The first axis of a welding robot is driven through a spur pair on the side of its base. This cover closes the gear room and carries the large wheel's pinion shaft.

Datum: the shaft's axis and the joint face on the base; heights count outward, angles from x.
- Wheel: Ø174, from 4 to 24 mm high.
- Motor pinion: Ø31, 100 mm from the shaft at -72°; its end screw reaches 35 mm.
- Shaft bearings: two taper rollers 30 × 55 × 17, with the backs of their outer rings at 45 and 60 mm. A cap, Ø55, closes the outer bore.
- Thrust along the shaft: up to 16 kN, both ways.
- The base has M6 threads at radius 104, at -24, 28, 81, 138, 188 and 240°, and one at radius 151, -72°. Dowels, Ø6, are at radius 104, -6 and 208°.
- The room holds grease, filled from outside through M10 plugs.
- 800 a year; spatter outside.

A wheel with a small pinion beside it gives a teardrop outline. I cast it in A356 in sand, joint face down, with one core for the room and the shaft way. It is then milled from both sides.

The bearings' backs are 15 mm apart, so I leave a 15 mm ring of metal between their seats, bored to Ø49. It takes the 16 kN in either direction. A conical boss, Ø122 at its foot, leads that force into the 10 mm roof.

Inside, the room has a radius of 95 mm round the wheel's 87, and is 38 mm deep to clear the pinion's end screw. Outside, the radius is 116 mm. The rim between them is thick enough for the screws and dowels at radius 104. The screw heads are sunk to leave a grip of 38 mm; long screws keep their tension better on aluminium. Two M10 ports lie on opposite sides of the shaft.

The model, in build123d:

```python
"""J1 gear cover. The shaft's axis is z, which counts outward; the joint face lies at z = 130."""

import math
from functools import cache
from typing import NamedTuple
from build123d import *

PITCH = {3: 0.5, 4: 0.7, 5: 0.8, 6: 1, 8: 1.25, 10: 1.5, 12: 1.75, 16: 2, 28: 1}  # ISO 261: coarse, and fine for M28
CLEAR = {3: 3.4, 4: 4.5, 5: 5.5, 6: 6.6, 8: 9, 10: 11, 12: 13.5, 16: 18}  # ISO 273
SINK = {3: 6, 4: 8, 5: 10, 6: 11, 8: 15, 10: 18, 12: 20, 16: 34}
LEAD_IN = 0.5
STOCK = 3
DRAFT = 1.5
SEAT_FIT = 0.04
RAMP_LENGTH, RAMP_ANGLE = 2, 20  # ISO 3601, DIN 3760: an O-ring's way into its bore, and a lip's way onto its track
WAYS = {"+X": (0, 90, 0), "-X": (0, -90, 0), "+Y": (-90, 0, 0), "-Y": (90, 0, 0), "+Z": (0, 0, 0), "-Z": (180, 0, 0)}
FLIP = Rot(180, 0, 0)


def facing(way, x=0, y=0, z=0):
    """A place on a face that looks along way."""
    return Pos(x, y, z) * Rot(*WAYS[way])


def side(out, x=0, z=0):
    """A place at y = -out that looks toward -Y."""
    return facing("-Y", x, -out, z)


def up(height):
    return Pos(0, 0, height)


def polar(radius, angle):
    return radius * math.cos(math.radians(angle)), radius * math.sin(math.radians(angle))


def spots(place, points):
    return [place * Pos(p[0], p[1]) for p in points]


def corners(x0, y0, x1, y1, radius=0):
    return [(x0, y0, radius), (x1, y0, radius), (x1, y1, radius), (x0, y1, radius)]


class Holes(NamedTuple):
    """Like holes, each going down from its place. sink: diameter and height of a counterbore above the place; point: the drill's cone, in diameters."""
    places: list
    d: float
    depth: float
    kind: str = "drilled"
    blind: bool = False
    sink: tuple = ()
    point: float = 0.18

    @property
    def drill(self):
        return {"drilled": self.d, "reamed": round(self.d - 0.2, 1)}.get(self.kind) or self.d - PITCH[self.d]

    @property
    def drill_depth(self):
        return self.depth + (2 * PITCH[self.d] if self.kind == "tapped" else 1)


class Bore(NamedTuple):
    """A round seat going down from its place, opened from a cored hole. It is finished to size if it has a lead-in, or is fine."""
    place: Location
    d: float
    depth: float
    cored: float = 0
    lead_in: float = 0
    fine: bool = False


class Ramp(NamedTuple):
    """The slim cone at the mouth of a bore that an O-ring enters."""
    place: Location
    d: float


class Land(NamedTuple):
    """A round face at its place, cleared of the stock above it. With a spigot, inner is the spigot's diameter."""
    place: Location
    inner: float
    outer: float
    stock: float
    spigot: float = 0


class Flat(NamedTuple):
    """An oblong face or pocket floor at its place, cleared of the stock above it."""
    place: Location
    x0: float
    y0: float
    x1: float
    y1: float
    stock: float
    radius: float = 11


class BackFace(NamedTuple):
    """A seat that looks away from its place's z axis, and is faced through the bore in its middle."""
    place: Location
    d: float
    stock: float


def clearance(places, size, depth, sunk=0):
    return Holes(places, CLEAR[size], depth, sink=(SINK[size], sunk) if sunk else ())


def tapped(places, size, depth, blind=True, sink=()):
    return Holes(places, size, depth, "tapped", blind, sink)


def reamed(places, d, depth, blind=True):
    return Holes(places, d, depth, "reamed", blind)


J1_TAPER = (30, 55, 17, 19)
PLUG = 10
PLUG_SEAT = 16
GEAR_FACE = 130
J1_MOTOR_ANGLE = -72
COVER_RADIUS, LOBE_RADIUS, LOBE_AT, COVER_TOP, COVER_ROOM, COVER_BOSS_TOP, COVER_CORE = 116, 42, 122, 178, 168, 213, 42
J1_TAPER_OUT = (175, 190)
COVER_GRIP = 38
COVER_SCREWS = [*(polar(104, J1_MOTOR_ANGLE + a) for a in (48, 100, 153, 210, 260, 312)), polar(151, J1_MOTOR_ANGLE)]
COVER_DOWELS = [polar(104, J1_MOTOR_ANGLE + a) for a in (66, 280)]
GEAR_COVER_CUTS = {
    "joint face": Flat(up(GEAR_FACE) * FLIP, -135, -135, 135, 182, STOCK + 1, 40),
    "inner bearing seat": Bore(up(J1_TAPER_OUT[0] - J1_TAPER[2] + 1) * FLIP, J1_TAPER[1] - SEAT_FIT, J1_TAPER[2] - 1, 38, LEAD_IN),
    "shaft way": Bore(up(J1_TAPER_OUT[0]) * FLIP, 49, J1_TAPER_OUT[1] - J1_TAPER_OUT[0] + 1, 38),
    "dowel holes": reamed([p * FLIP for p in spots(up(GEAR_FACE), COVER_DOWELS)], 6, 11),
    "screw holes": clearance(spots(up(GEAR_FACE + COVER_GRIP), COVER_SCREWS), 6, COVER_GRIP, COVER_TOP + 1 - GEAR_FACE - COVER_GRIP),
    "grease ports": tapped(spots(up(COVER_TOP - 1.5), [polar(106, -77), polar(74, 80)]), PLUG, 9, False, (PLUG_SEAT, 3)),
    "boss face": Land(up(COVER_BOSS_TOP), 36, 86, STOCK + 1),
    "outer bearing seat": Bore(up(COVER_BOSS_TOP), J1_TAPER[1] - SEAT_FIT, COVER_BOSS_TOP - J1_TAPER_OUT[1], 38, LEAD_IN),
}


def outline(points, place=up(0)):
    """A face from corners (x, y, radius)."""
    face = Face(Wire.make_polygon([(x, y, 0) for x, y, _ in points]))
    for x, y, radius in points:
        if radius:
            face = face.fillet_2d(radius, [face.vertices().sort_by_distance((x, y, 0))[0]])
    return place * (face if face.normal_at().Z > 0 else -face)


def disc(d, place=up(0)):
    return place * Face(Wire.make_circle(d / 2))


def chamfered(profile):
    """The corners (radius, z, rounding) of a turned profile of (diameter, z, chamfer); a negative chamfer is a rounding."""
    points, result = [Vector(p[0] / 2, p[1]) for p in profile], []
    for k, (point, given) in enumerate(zip(points, profile)):
        near, edge = (points[k - 1], points[(k + 1) % len(points)]), sum(given[2:])
        result += [tuple(point + (n - point).normalized() * edge) for n in near] if edge > 0 else [(point.X, point.Y, -edge)]
    return result


def turn(profile, place=up(0), mode=Mode.ADD):
    """Revolves a profile about the z axis of a place."""
    return revolve(outline(chamfered(profile), place * side(0)), Axis.Z.located(place), mode=mode)


def rod(d, z0, z1, bore=0):
    return [(bore, z0), (d, z0), (d, z1), (bore, z1)]


def removed_by(cut):
    """The solids that a machined feature takes away."""
    if isinstance(cut, Flat):
        return [extrude(outline(corners(*cut[1:5], cut.radius), cut.place), cut.stock, mode=Mode.PRIVATE)]
    if isinstance(cut, BackFace):
        return [turn(rod(cut.d, -cut.stock, 0), cut.place, Mode.PRIVATE)]
    if isinstance(cut, Ramp):
        return [turn([(0, -RAMP_LENGTH), (cut.d, -RAMP_LENGTH), (cut.d + 2 * RAMP_LENGTH * math.tan(math.radians(RAMP_ANGLE)), 0), (0, 0)], cut.place, Mode.PRIVATE)]
    if isinstance(cut, Land):
        profile = rod(cut.outer, 0, cut.stock, cut.inner)
        if cut.spigot:
            profile[3:] = [(cut.inner - 2 * LEAD_IN, cut.spigot), (cut.inner, cut.spigot - LEAD_IN)]
        return [turn(profile, cut.place, Mode.PRIVATE)]
    if isinstance(cut, Bore):
        mouth = [(cut.d, -cut.lead_in), (cut.d + 2 * cut.lead_in, 0)] if cut.lead_in else [(cut.d, 0)]
        return [turn([(0, -cut.depth), (cut.d, -cut.depth), *mouth, (0, 0)], cut.place, Mode.PRIVATE)]
    end = [(0, -cut.depth - 0.5), (cut.d, -cut.depth - 0.5)]
    if cut.blind:
        end = [(0, -cut.drill_depth - cut.point * cut.drill), (cut.drill, -cut.drill_depth), (cut.drill, -cut.depth), (cut.d, -cut.depth)]
    mouth = [(cut.sink[0], 0), cut.sink, (0, cut.sink[1])] if cut.sink else [(0, 0)]
    return [turn([*end, (cut.d, 0), *mouth], place, Mode.PRIVATE) for place in cut.places]


def machine(*cuts):
    """Takes faces, bores and holes out of the piece that is being built."""
    if cuts:
        add([solid for cut in cuts for solid in removed_by(cut)], mode=Mode.SUBTRACT)


def boss(sketch, height, edge=0, taper=DRAFT, mode=Mode.ADD):
    """A drafted extrusion whose far edge is rounded."""
    solid = extrude(sketch, height, taper=taper, mode=Mode.PRIVATE).solid()
    if edge:
        far = solid.faces().sort_by(Axis(sketch.center(), sketch.normal_at() * height))[-1]
        solid = solid.fillet(edge, far.edges())
    add(solid, mode=mode)


def teardrop(radius, lobe, distance, place):
    """The outline round a wheel and the pinion that lies toward the J1 motor."""
    angle = math.degrees(math.acos((radius - lobe) / distance))
    big, small = Vector(*polar(radius, angle)), Vector(*polar(lobe, angle)) + Vector(distance, 0)
    low = lambda p: Vector(p.X, -p.Y)
    rim = Wire([Edge.make_three_point_arc(big, (-radius, 0), low(big)), Edge.make_line(low(big), low(small)),
                Edge.make_three_point_arc(low(small), (distance + lobe, 0), small), Edge.make_line(small, big)])
    return place * Rot(0, 0, J1_MOTOR_ANGLE) * Face(rim)


@cache
def gear_cover_body():
    with BuildPart() as body:
        boss(teardrop(COVER_RADIUS, LOBE_RADIUS, LOBE_AT, up(GEAR_FACE - STOCK)), COVER_TOP - GEAR_FACE + STOCK, 5)
        boss(disc(122, up(COVER_TOP)), COVER_BOSS_TOP + STOCK - COVER_TOP, taper=36)
        fillet(body.edges().filter_by(GeomType.CIRCLE).filter_by(lambda e: abs(e.radius - 61) < 0.01), 8)
    return body.part


@cache
def gear_cover_room():
    with BuildPart() as room:
        boss(teardrop(95, 26, 112, up(GEAR_FACE - STOCK)), COVER_ROOM - GEAR_FACE + STOCK, 5, taper=2)
        boss(disc(84, up(COVER_ROOM) * FLIP), 9, taper=30, mode=Mode.SUBTRACT)
        turn(rod(COVER_CORE, GEAR_FACE, COVER_BOSS_TOP + STOCK))
    return room.part


with BuildPart() as cover:
    add(gear_cover_body())
    add(gear_cover_room(), mode=Mode.SUBTRACT)
    machine(*GEAR_COVER_CUTS.values())

result = cover.part
```
